This shaft takes a worm wheel's torque out of a gearbox to one wheel of a combat robot. Positions run outboard from the gearbox's middle plane.

- Two 6004 bearings, bore 20 mm, at -32 to -20 and 20 to 32.
- Bronze worm wheel, bore 20 H7, from -14 to 8, with a DIN 6885 keyway 6 mm wide. It must be held endwise.
- Loose steel spacer, bore 20.1 mm, 26 mm across, from -20 to -14.
- Shaft seal for 20 mm, at 36 to 43.
- Wheel hub, bore 20 H7, from 88 to 118, with a keyway 6 mm wide. The wheel's mid-plane is at 102.
- Torque up to 28 N m, reversing.
- Landing on one wheel: 1.55 kN across the shaft at the wheel's mid-plane.
- Two a year.

The wheel overhangs the outer bearing by 76 mm, so a landing bends the shaft by 1.55 kN x 76 mm = 118 N m. At 20 mm diameter that is 150 MPa, which 42CrMo4 bears with a good margin.

A collar 26 mm across, from 8 to 20 mm, is the only shoulder. The worm wheel comes up against it from one side and the outer bearing from the other. The spacer, backed by the inboard bearing, keeps the worm wheel there. The bearings sit on a light press fit. On the same k5 seat the worm wheel's H7 bore is a transition fit, from 0.011 mm tight to 0.019 mm loose, so the wheel relies on collar and spacer endwise and on its key for the torque. Beyond 33 mm the shaft is 0.05 mm smaller, so the outer bearing slides freely to its seat.

Keys of 6 x 20 and 6 x 25 mm lie in closed keyways 3.5 mm deep. At 28 N m each carries 2.8 kN. A circlip groove ends at 88 mm to stop the hub inboard, and an M8 thread in the end takes its retaining screw.

The shaft is turned with grinding stock, keywayed and ground between centres.

The part in build123d (millimetres):

```python
"""Axle."""

import math
from build123d import *

UP = (Align.CENTER, Align.CENTER, Align.MIN)
DOWN = (Align.CENTER, Align.CENTER, Align.MAX)
PITCH = {2: 0.4, 3: 0.5, 4: 0.7, 5: 0.8, 6: 1, 8: 1.25, 10: 1.5}  # ISO metric coarse
CORE = {2: 1.6, 3: 2.5, 4: 3.3, 5: 4.2, 6: 5, 8: 6.8, 10: 8.5}  # tap drills
RUN = 0.04  # play of a running or locating fit, off the shaft
SEAT = 0.01  # interference of a ball bearing on its journal (k5)
CIRCLIPS = {8: (7.6, 0.8, 3.2, 1.5), 12: (11.5, 1, 3.3, 1.8), 16: (15.2, 1, 3.7, 2.2), 20: (19, 1.2, 4, 2.6)}  # DIN 471: groove, thickness, lug, back
CIRCLIP_PLAY = 0.1
PRESSURE_ANGLE, BACKLASH = 20, 0.08  # the backlash comes off the worm and off the wheel


class WormSet:
    def __init__(self, module, starts, teeth, worm_d, face, wheel_outside):
        self.module, self.teeth, self.worm_d, self.face, self.wheel_outside = module, teeth, worm_d, face, wheel_outside
        self.pitch, self.wheel_d, self.ratio = math.pi * module, teeth * module, teeth / starts
        self.lead, self.centres = starts * self.pitch, (worm_d + self.wheel_d) / 2
        self.worm_tip, self.worm_root = worm_d + 2 * module, worm_d - 2.5 * module
        self.groove_floor = self.pitch / 2 + BACKLASH - 2.5 * module * math.tan(math.radians(PRESSURE_ANGLE))


DRIVE_GEARS = WormSet(1.5, 2, 40, 20, 16, 64)
SIDE_SPIGOT_END = 20
AXLE_D = 20
AXLE_BEARING_W = 12
COLLAR_D = 26
DRIVE_KEY, DRIVE_KEY_Z, HUB_KEY = (6, 20, 3.5, 2.8), -3, (6, 25, 3.5, 2.8)  # DIN 6885
HUB_Z = 88
HUB_L = 30
END_FLOAT = 0.1  # at each bearing, and at the hub: the end screw clamps the axle, not the circlip
AXLE_END, AXLE_THREAD, AXLE_CHAMFER = HUB_Z + HUB_L + END_FLOAT, 20, 1
AXLE_SEAT_END = SIDE_SPIGOT_END + AXLE_BEARING_W + 1
AXLE_BACK = -SIDE_SPIGOT_END - AXLE_BEARING_W


def barrel(d, z0, z1, mode=Mode.ADD):
    """A round step on the z axis."""
    with Locations((0, 0, z0)):
        Cylinder(d / 2, z1 - z0, align=UP, mode=mode)


def bore(d, z0, z1):
    barrel(d, z0, z1, Mode.SUBTRACT)


def drilled(d, depth, points, out=(0, 0, 1)):
    """Holes that start at the points, in a face that looks along out."""
    with Locations(*[Plane(p, z_dir=out) for p in points]):
        Cylinder(d / 2, depth, align=DOWN, mode=Mode.SUBTRACT)


def core_depth(m, thread):
    return thread + 3 * PITCH[m]


def tapped(m, thread, points, out=(0, 0, 1)):
    """Blind tapped holes, drilled three pitches deeper than their thread."""
    drilled(m, thread, points, out)
    drilled(CORE[m], core_depth(m, thread), points, out)


def rims(piece, *places):
    """The circular edges about z with these diameters and heights."""
    circles = piece.edges().filter_by(GeomType.CIRCLE)
    return [e for e in circles for d, z in places if abs(2 * e.radius - d) < 0.005 and (e.arc_center - Vector(0, 0, z)).length < 0.005]


def circlip_groove(d, z0):
    """DIN 471 groove in a shaft, from z0 upward."""
    groove, thick = CIRCLIPS[d][:2]
    bore(d + 1, z0, z0 + thick + CIRCLIP_PLAY)
    barrel(groove, z0, z0 + thick + CIRCLIP_PLAY)


def key_seat(key, d, z):
    """Closed keyway in a shaft, facing +x."""
    with Locations(Plane((d / 2 - key[2], 0, z), x_dir=(0, 0, 1), z_dir=(1, 0, 0))):
        Box(key[1] - key[0], key[0], d, align=UP, mode=Mode.SUBTRACT)
        with GridLocations(key[1] - key[0], 0, 2, 1):
            Cylinder(key[0] / 2, d, align=UP, mode=Mode.SUBTRACT)


HUB_KEY_Z = HUB_Z + HUB_L / 2
AXLE_GROOVE = HUB_Z - CIRCLIPS[AXLE_D][1] - CIRCLIP_PLAY

with BuildPart() as axle:
    barrel(AXLE_D + SEAT, AXLE_BACK, AXLE_SEAT_END)  # k5 under the bearings and the worm wheel
    barrel(AXLE_D - RUN, AXLE_SEAT_END, AXLE_END)
    barrel(COLLAR_D, DRIVE_GEARS.face / 2, SIDE_SPIGOT_END)
    chamfer(rims(axle, (AXLE_D + SEAT, AXLE_BACK), (AXLE_D - RUN, AXLE_END)), AXLE_CHAMFER)
    circlip_groove(AXLE_D, AXLE_GROOVE)
    key_seat(DRIVE_KEY, AXLE_D, DRIVE_KEY_Z)
    key_seat(HUB_KEY, AXLE_D, HUB_KEY_Z)
    tapped(8, AXLE_THREAD, [(0, 0, AXLE_END)])

result = axle.part
```
